- Job: passes the push of a ball nut to a measuring machine's bridge, without letting a sagging screw lift the bridge or press it down.
- Datum: screw axis, x level; z = 0 is the fixed anvils' face.
- Nut: M26 × 1.5 male thread from z = 3 to 13, with a shoulder 32 across at z = 3.
- Thrust: four 6 mm balls, at x = ±25 on both sides, run on hardened flat anvils at z = 0 and z = 16. The latter are set by screws.
- Torque: the housing has an upright slot 12.04 wide above and below the screw, open at its edges, 62 apart.
- Room in the housing: 71 wide, 39 high, besides the slots.
- Motion: must float 1.5 mm up and down; sideways the slots may hold it.
- Load: 440 N either way along the screw; 1.6 N m about it.
- Dry, under covers. 300 a year.

The flange must be stiff along the screw and free to rise and fall. It is milled from C45 plate in two set-ups and blackened; steel bears the balls' small contact rings, each loaded with 220 N.

The body is 68 × 36 × 10, which leaves 1.5 all round in the housing. Its thickness matches the nut's thread and puts each ball's centre in a face, so 3 mm of ball stands proud to meet the anvil. The balls sit in drilled pockets 6.1 wide, whose 118° cones centre them. Opposed pockets leave 3 mm of steel between their tips.

Two tongues, 12 wide and 58 over both, enter the slots with 0.04 play. They take torque as a couple: 1,600 N mm over about 52 mm is 31 N each. They also thicken the ring where the body leaves only 5 mm over the thread. Raised by 1.5, a tongue still stays inside the housing's edge.

One way, the same torque tries to unscrew the flange from the nut, and a dry thread would resist only by friction, which a reversing load can work loose. So the flange is put together with threadlocker, on threads degreased after blackening, and tightened against the nut's shoulder: at only 1 N/mm², some 800 mm² of thread at a radius of 13 hold 10 N m against the 1.6.

The part in CadQuery (millimetres):

```python
"""Nut flange. It pushes through balls, which slide on the anvils as the screw sags; two tongues in upright slots take its torque as a couple."""

import math
import cadquery as cq

NUT_THREAD = 26
NUT_FLANGE = (68, 36, 10)
NUT_BALL = 6
NUT_BALLS_X = 25
NUT_TONGUE = (12, 58)
BOTH = (-1, 1)
DRILL_POINT = 0.5 / math.tan(math.radians(59))


def ball_seat(ball, sunk=0):
    """A drilled pocket whose cone bears the ball on a ring, with the ball's centre sunk so far."""
    d = ball + 0.1
    tip = sunk + ball / 2 / math.sin(math.radians(59))
    depth = tip - d * DRILL_POINT
    return (
        cq.Workplane("XZ")
        .polyline([(0, 0), (d / 2, 0), (d / 2, -depth), (0, -tip)])
        .close()
        .revolve(360, (0, 0, 0), (0, 1, 0))
    )


def cross(body, tongues, height, radius, root):
    """A rounded rectangle with a tongue above and below."""
    tongue = cq.Workplane("XY").box(*tongues, height, centered=(True, True, False))
    x, y = tongues[0] / 2 + 1, body[1] / 2 + 1
    return (
        cq.Workplane("XY")
        .box(*body, height, centered=(True, True, False))
        .edges("|Z")
        .fillet(radius)
        .union(tongue)
        .edges("|Z")
        .edges(cq.selectors.BoxSelector((-x, -y, -1), (x, y, height + 1)))
        .fillet(root)
    )


zs = (NUT_BALL / 2, NUT_BALL / 2 + NUT_FLANGE[2])
flange = (
    cross(NUT_FLANGE[:2], NUT_TONGUE, NUT_FLANGE[2], 6, 3.2)
    .translate((0, 0, zs[0]))
    .faces(">Z")
    .workplane(origin=(0, 0, zs[1]))
    .hole(NUT_THREAD)  # M26 x 1.5, tightened against the nut's shoulder with threadlocker
)

seat = ball_seat(NUT_BALL)
for s in BOTH:
    flange = flange.cut(seat.mirror("XY").translate((s * NUT_BALLS_X, 0, zs[0])))
    flange = flange.cut(seat.translate((s * NUT_BALLS_X, 0, zs[1])))

result = flange
```
